At one end of a slide's carriage a 4 mm cable crosses in an open channel. This piece closes it, and it is also what the end buffers strike. Datum: middle of the slide's width, heights from its underside.

- Carriage end face: 140 wide, underside at z 50, flat top at z 69.5 out to y ±41, falling to z 61.5 at y ±44. Its wings, y 58 to 70 on each side, rise to z 83. M3 threads at y ±64, z 64.5.
- The channel is a groove from z 52.25 to 56.75, wider outside y ±35, where it reaches up to z 59. Between y ±15.3 the end face is open from below up to z 57.
- Two buffers with 15 mm flat tips hit at y ±25, z 57, with 1,500 N each.
- The slide's fixed top cover hangs down to z 72 in the middle and to z 68 at y ±50.5 to 53. Fixed side walls end at z 47.5.

One per slide, 1,000 a year.

The buffers' force should go through this plate into the carriage, not into its screws, so the plate lies flat on the end face. Under the tips only the groove is unsupported. Each tip presses with 1,500 / 177 = 8.5 MPa, and across 4.5 mm a 3 mm plate sees 8.5 × 4.5² / 8 / 1.5 = 14 MPa. Aluminium 6061-T6 takes that easily.

The outline follows the carriage's own section up to z 69.5, so it passes wherever the carriage passes: 2.5 mm under the middle of the top cover and, with its web at z 61.5, 6.5 mm under the edges. The ears at the sides also stop at z 69.5, which is enough to hold the screws.

A flat shape with two holes is laser-cut, with no tool to pay for. The holes are countersunk to 6.8 mm, so the M3 heads lie flush. Anodising finishes it.

CAD program (OpenSCAD, mm):

```openscad
// Channel cover.

$fn = 96;

CLEAR = 3.4;  // M3, ISO 273 medium
SEAT_Z = 26;
BLOCK_H = 24;
CARRIAGE_W = 140;
CARRIAGE_Z = SEAT_Z + BLOCK_H;
WING_T = 12;
WEB_TOP = 61.5;
DECK_W = 82;
DECK_FOOT_W = 88;
DECK_TOP = 69.5;
WING_Y = (CARRIAGE_W - WING_T) / 2;
LID_T = 3;
LID_SCREW_Z = 64.5;
LID_CSK_D = 6.8;
eps = 0.01;

// A symmetric outline from its half on the positive side.
function mirrored(half) =
    concat(half, [for (i = [len(half) - 1 : -1 : 0]) [-half[i][0], half[i][1]]]);

// The carriage's section, with the wings reaching up to top.
function carriage_outline(top) =
    let (side = CARRIAGE_W / 2, wing = CARRIAGE_W / 2 - WING_T)
    mirrored([
        [side, CARRIAGE_Z], [side, top], [wing, top], [wing, WEB_TOP],
        [DECK_FOOT_W / 2, WEB_TOP], [DECK_W / 2, DECK_TOP],
    ]);

// A through hole up along z, with a 90 degree countersink at z = 0.
module countersunk_hole(d, csk_d, depth) {
    csk_h = (csk_d - d) / 2;
    translate([0, 0, -eps]) {
        cylinder(d = d, h = depth + 2 * eps);
        cylinder(r1 = csk_d / 2 + eps, r2 = d / 2, h = csk_h + eps);
    }
}

module lid() {
    difference() {
        rotate([90, 0, 90])
            linear_extrude(LID_T)
                polygon(carriage_outline(top = DECK_TOP));
        for (y = [-WING_Y, WING_Y])
            translate([0, y, LID_SCREW_Z])
                rotate([0, 90, 0])
                    countersunk_hole(CLEAR, LID_CSK_D, LID_T);
    }
}

lid();
```
